Beside the battery of a model rock racer there is a gap between the hood's edge and the lower frame. This cover fills its left end, keeps stones out and lets air through. It is in plain view and should suggest racing hardware: a mesh grille and a shock reservoir.

Positions are x back from the front axle, z up from the ground and y out from the mid-plane. The battery tray offers two lugs with flat faces at y 77. Each has a 2.4 mm hole, more than 8 mm deep, at z 125: one at x 72, the other at x 94.

Room: x 50 to 99, z 100 to 162, and out to y 84, where a cage tube passes. Another tube, 5.4 mm thick, crosses the cover's plane near x 84, z 102.

It carries no load but knocks and thrown grit. We need 20,000 a year, and assembly should take one screw.

One screw alone would let the cover swing, so the other lug takes a moulded peg, 2.2 mm thick and 3 mm long. The M3 screw goes through a 3.3 mm hole at x 94.

The cover is a 2 mm plate of PA6-GF30, which takes knocks. All its relief faces outwards, so a plain two-part mould makes it without slides. The grille's frame stands 2.5 mm proud with sides sloped at 20 degrees. Inside it the face drops by 1.3 mm, and 1.5 mm square holes, set on their corners, go right through for air.

The recess's lower front corner lies at x 70, z 122, which leaves the rim about 1 mm wide on top. At x 68, z 121 the recess would break through the frame's sloped side: the rim would run out to a feather edge, 0.3 mm too low, which would not fill. The mesh follows that corner, or three holes, at x 68.5, z 126.1, at x 66.8, z 131.2 and at x 65.1, z 136.3, would run under the rim. And no hole stands within 2.5 mm of the peg's middle: two, at x 70.2, z 124.4 and at x 71.9, z 126.1, would cut into the peg's root and take a quarter of it.

The reservoir is a ribbed half cylinder, 32 mm long. Its axis lies on the plate's face, so it draws straight out of the mould. It stands 3.8 mm proud and reaches y 82.8, inside the cage tube at 84. Solid, it would be 5.8 mm thick with the plate behind it, nearly three times the plate, and would sink and pull the cover out of flat. So a round-bottomed groove runs along its axis from behind, 3 mm wide, 3.5 mm deep and 26 mm long, which leaves walls of about 2 mm and still draws straight. Only the neck, 2 mm long, stays solid, 4 mm thick with the plate; it may show a small sink mark. The lower edge is cut away in a slant to pass the crossing tube.

CAD program (CadQuery, mm):

```python
"""Tray end left."""

import math
import cadquery as cq

PLAY = 0.2
PILOT = 2.4
CLEAR = 3.3
TRAY_HALF = 77
TRAY_END_PEG, TRAY_END_SCREW = (72, 125), (94, 125)


def outline(*points, r):
    """A polygon sketch, its corners rounded by r."""
    return cq.Sketch().polygon([*points, points[0]]).vertices().fillet(r)


def side_plane(y, x=0, z=0):
    """A workplane facing outwards (-Y), with its origin at the given place."""
    return cq.Workplane("XZ", origin=(x, y, z))


face, grille = TRAY_HALF + 2, [(60, 148), (84, 140), (84, 127), (70, 122)]

plate = (
    side_plane(-TRAY_HALF)
    .placeSketch(outline((52, 161), (97, 158), (97, 128), (95, 102), (84, 113), (68, 118), (52, 152), r=1))
    .extrude(face - TRAY_HALF)
)
frame = (
    side_plane(-face)
    .polyline([(56, 152), (67.8, 119.5), (87.5, 124.5), (87.5, 142.5)])
    .close()
    .extrude(2.5, taper=20)
)
recess = side_plane(-face - 1.2).placeSketch(outline(*grille, r=1.5)).extrude(1.3)

mesh = cq.Workplane("XY").polyline(grille).close().offset2D(-1.4).extrude(1, both=True).val()
grid = [(60 + 3.4 * i + 1.7 * (k % 2), 121 + 1.7 * k) for i in range(9) for k in range(17)]
# the peg's root stays whole
spots = [(x, z) for x, z in grid if mesh.isInside(cq.Vector(x, z, 0)) and math.dist((x, z), TRAY_END_PEG) > 2.5]
mesh_holes = side_plane(-TRAY_HALF).pushPoints(spots).polygon(4, 1.5 * math.sqrt(2)).extrude(4)

# dummy shock reservoir
ribs = [(3.8 - 0.5 * (k % 2), 2 + 0.75 * k) for k in range(41)]
reservoir = (
    cq.Workplane("ZX", origin=(62, -face, 155.5))
    .polyline([(0, 0), (2, 0), (2, 2), *ribs, (0, 32)])
    .close()
    .revolve(360, (0, 0), (0, 1))
    .rotate((62, -face, 155.5), (62, -face + 1, 155.5), 6)
    .intersect(side_plane(-face + 0.5, 78, 155).rect(60, 40).extrude(10))
)

# the reservoir is cored from behind, so that it doesn't sink
core = (
    cq.Workplane("YZ", origin=(66, -TRAY_HALF, 155.5))
    .slot2D(7, 3)
    .extrude(26)
    .rotate((62, -face, 155.5), (62, -face + 1, 155.5), 6)
)

peg = side_plane(-TRAY_HALF, *TRAY_END_PEG).circle((PILOT - PLAY) / 2).extrude(-3)
screw_hole = side_plane(-TRAY_HALF, *TRAY_END_SCREW).circle(CLEAR / 2).extrude(3)

result = (
    plate.union(frame)
    .cut(recess)
    .cut(mesh_holes)
    .union(reservoir)
    .cut(core)
    .union(peg)
    .cut(screw_hole)
)
```
